Four leads, 4 to 6 mm thick, come from the side of a robot's elbow and turn into a fixed tube on the forearm's axis. They need a guard there against knocks and plaster dust. It stands on a flat cover with M4 threads on a 92 circle about that axis, at 30°, 150° and 270°. A servo stands at 90°, its nearest face 42 from the axis. The tube's flange, 66 across, and its flared mouth, 14 high, lie inside the guard. The leads arrive square to the axis from the 180° side, through a 26 mm slit grommet, and should bend no tighter than about 25. Twenty a year.

The leads' bend sets the height. They come in 38 above the cover and must point down the axis by the time they reach the mouth at 14, which leaves 24 for the turn, close enough to the 25 or so that they should have. A dome 66 high gives them room above that.

Across, the servo decides. A radius of 38 leaves 4 to its face, and a wall of 3 leaves 70 inside, enough for the 66 flange. The screws can't fit within that circle, so three small feet, 4 thick, reach out to the threads at 30°, 150° and 270°, all clear of the servo.

A hollow dome with a side port would need a mould with a slide. At twenty a year it is printed in PA12 powder instead, and dyed black. PA12 also takes knocks without cracking. The outer edge is rounded to 16, so passing hoses slide off.

The model, in CadQuery:

```python
"""Elbow cap. Guards the wrist's leads where they bend into the fixed tube."""

import math
import cadquery as cq


def polar(r, degrees):
    return r * math.cos(math.radians(degrees)), r * math.sin(math.radians(degrees))


def teardrop(r0, r1, length, height):
    """Two circles, at 0 and at length along x, and their tangents, extruded to height."""
    lean = math.degrees(math.acos((r0 - r1) / length))
    (a, b), (c, d) = polar(r0, lean), polar(r1, lean)
    return (
        cq.Workplane("XY")
        .moveTo(a, b)
        .threePointArc((-r0, 0), (a, -b))
        .lineTo(length + c, -d)
        .threePointArc((length + r1, 0), (length + c, d))
        .close()
        .extrude(height)
    )


CAP_ANGLES = (30, 150, 270)
CAP_SPOTS, CAP_R, CAP_DEEP = [polar(46, a) for a in CAP_ANGLES], 38, 66
CAP_HOLE_D = 4.5
CAP_PORT_D = 26

cap = cq.Workplane("XY").circle(CAP_R).extrude(CAP_DEEP).faces(">Z").edges().fillet(16)

ear = teardrop(16, 6.5, 46, 4)
for angle in CAP_ANGLES:
    cap = cap.union(ear.rotate((0, 0, 0), (0, 0, 1), angle))

cavity = (
    cq.Workplane("XY", origin=(0, 0, -1))
    .circle(CAP_R - 3)
    .extrude(CAP_DEEP - 2)
    .faces(">Z")
    .edges()
    .fillet(13)
)
port = cq.Workplane("YZ", origin=(0, 0, 38)).circle(CAP_PORT_D / 2).extrude(-50)
holes = cq.Workplane("XY").pushPoints(CAP_SPOTS).circle(CAP_HOLE_D / 2).extrude(4)

result = cap.cut(cavity).cut(port).cut(holes)
```
